The wheel of a light test rover needs a stub axle driven by a small pinion. Take z along the axis, outboard, with zero at the gear cover's outer face.

The wheel seats at z = 1, centred by a 6.4 mm hole through a 4 mm hub, with three M2 × 8 screws on a 10.5 mm circle. The cover has a 15.6 mm hole from z = 0 to -4.7, with a gear room of 9.4 mm radius behind it. A felt ring of 15 mm bore sits round the axle between wheel and cover, turns with the wheel and keeps dust out of that hole.

The pinion has 17 teeth of module 0.5 and lies 12.75 mm off the axis, between z = -9.4 and -5.4. The wheel turns at half its speed. Two bearings of 6 mm bore have their outer ends at z = -9.4 and -24.1. A 0.5 mm shim and a standard circlip follow the rear one. A 4 × 2 mm encoder magnet must end at z = -27.8.

Loads: 7 N upward at z = 6, 2.3 N sideways at 50 mm radius, and 0.25 N m peak torque. Eight a year, outdoors in dust.

Wheel seat, gear and journal have to run true to one another, so they are one piece, with no joint to slip under torque. It is turned from 7075 aluminium, then hobbed and hard anodised.

Half speed at a 12.75 mm centre distance gives 34 teeth. At peak torque the teeth carry 0.25 / 0.0085 = 29 N. On a face 3.4 mm wide that is about 50 MPa at the root, well within 7075.

A 15 mm boss passes through the cover with 0.3 mm of gap all round and holds the three tapped holes. A 6 mm pilot, 2.5 mm high, centres the wheel.

The journal is 6 mm, js6. The upward and sideways loads together bend it with about 235 N mm at the front bearing's middle. The tooth force acts 3.6 mm outboard of that and adds up to 105 N mm. The sum of 340 N mm makes 16 MPa, well within 7075. A 7.2 mm collar stops on the front bearing's inner ring only. The circlip's groove leaves room for end play, which the shim trims. A 4.05 mm pocket in the end takes the magnet.

The part in FreeCAD (millimetres):

```python
"""Geared axle. Stub axle, wheel flange and final gear in one."""

import math
import FreeCAD as App
import Part
from FreeCAD import Vector

HUB_GAP = 1
HUB_CIRCLE, HUB_SCREWS, PILOT_D = 10.5, 3, 6
MODULE = 0.5
GEAR_TEETH = 34
BACKLASH = 0.05
COVER_T = 10
BLOCK_T = 13.5
BLOCK_Z = -COVER_T - BLOCK_T
GEAR_Z = -9
GEAR_W = 3.4
AXLE_BOSS = 15
AXLE_COLLAR = 7.2
PILOT_H = 2.5
BEARING_BORE = 6
BEARING_FLANGE_T = 0.6
AXLE_SHIM = (8, 6.05, 0.5)
COLLAR_Z, SHIM_Z = BEARING_FLANGE_T - COVER_T, BLOCK_Z - BEARING_FLANGE_T - AXLE_SHIM[2]
CLIP_GROOVE, CLIP_SLOT, CLIP_T, END_PLAY = 5.7, 0.8, 0.7, 0.15  # DIN 471 6 x 0.7
CLIP_Z = SHIM_Z - END_PLAY - CLIP_T  # the groove's far wall
AXLE_END = -27.8
MAGNET_H = 2
MAGNET_BORE = 4.05
TAP_DEPTH, TAP_DRILL, TAP_DRILL_DEPTH = 5.5, 1.6, 7


def polar(radius, degrees, z=0):
    return Vector(radius * math.cos(math.radians(degrees)), radius * math.sin(math.radians(degrees)), z)


def teeth(count):
    """Involute spur gear outline, 20 degrees, with a tooth on +x."""
    pitch = MODULE * count / 2
    base, root, tip = pitch * math.cos(math.radians(20)), pitch - 1.25 * MODULE, pitch + MODULE
    involute = lambda r: math.degrees(math.tan(math.acos(base / r)) - math.acos(base / r))
    half = lambda r: math.degrees((math.pi * MODULE / 2 - BACKLASH) / 2 / pitch) + involute(pitch) - involute(r)
    radii = [base + (tip - base) * (k / 4) ** 1.5 for k in range(5)]
    step = 360 / count
    edges = []
    for at in (k * step for k in range(count)):
        for side in (-1, 1):
            edges.append(Part.LineSegment(polar(root, at + side * half(base)), polar(base, at + side * half(base))).toShape())
            flank = Part.BSplineCurve()
            flank.interpolate([polar(r, at + side * half(r)) for r in radii])
            edges.append(flank.toShape())
        edges.append(Part.Arc(*[polar(tip, at + side * half(tip)) for side in (-1, 0, 1)]).toShape())
        edges.append(Part.Arc(polar(root, at + half(base)), polar(root, at + step / 2), polar(root, at + step - half(base))).toShape())
    return Part.Face(Part.Wire(Part.sortEdges(edges)[0]))


def axle_profile():
    """Radius and z of the turned blank, from the wheel's pilot to the magnet's end."""
    pilot, top, journal = PILOT_D / 2, HUB_GAP + PILOT_H, BEARING_BORE / 2
    return [(pilot - 0.4, top), (pilot, top - 0.4), (pilot, HUB_GAP), (AXLE_BOSS / 2 - 0.3, HUB_GAP), (AXLE_BOSS / 2, HUB_GAP - 0.3),
            (AXLE_BOSS / 2, GEAR_Z), (AXLE_COLLAR / 2, GEAR_Z), (AXLE_COLLAR / 2, COLLAR_Z), (journal, COLLAR_Z), (journal, AXLE_END + 0.3), (journal - 0.3, AXLE_END)]


profile = axle_profile()
points = [Vector(r, 0, z) for r, z in [(0, profile[0][1]), *profile, (0, AXLE_END)]]
blank = Part.Face(Part.makePolygon(points + points[:1]))
axle = blank.revolve(Vector(0, 0, 0), Vector(0, 0, 1), 360)

groove = Part.makeCylinder(CLIP_GROOVE / 2 + 1, CLIP_SLOT, Vector(0, 0, CLIP_Z))
groove = groove.cut(Part.makeCylinder(CLIP_GROOVE / 2, CLIP_SLOT, Vector(0, 0, CLIP_Z)))
axle = axle.cut(groove)

gear = teeth(GEAR_TEETH).translated(Vector(0, 0, GEAR_Z)).extrude(Vector(0, 0, GEAR_W))
axle = axle.fuse(gear).removeSplitter()

axle = axle.cut(Part.makeCylinder(MAGNET_BORE / 2, MAGNET_H, Vector(0, 0, AXLE_END)))
for k in range(HUB_SCREWS):
    angle = k * 360 / HUB_SCREWS
    axle = axle.cut(Part.makeCylinder(1, TAP_DEPTH, polar(HUB_CIRCLE / 2, angle, HUB_GAP - TAP_DEPTH)))
    axle = axle.cut(Part.makeCylinder(TAP_DRILL / 2, TAP_DRILL_DEPTH, polar(HUB_CIRCLE / 2, angle, HUB_GAP - TAP_DRILL_DEPTH)))

result = axle
Part.show(result)
```
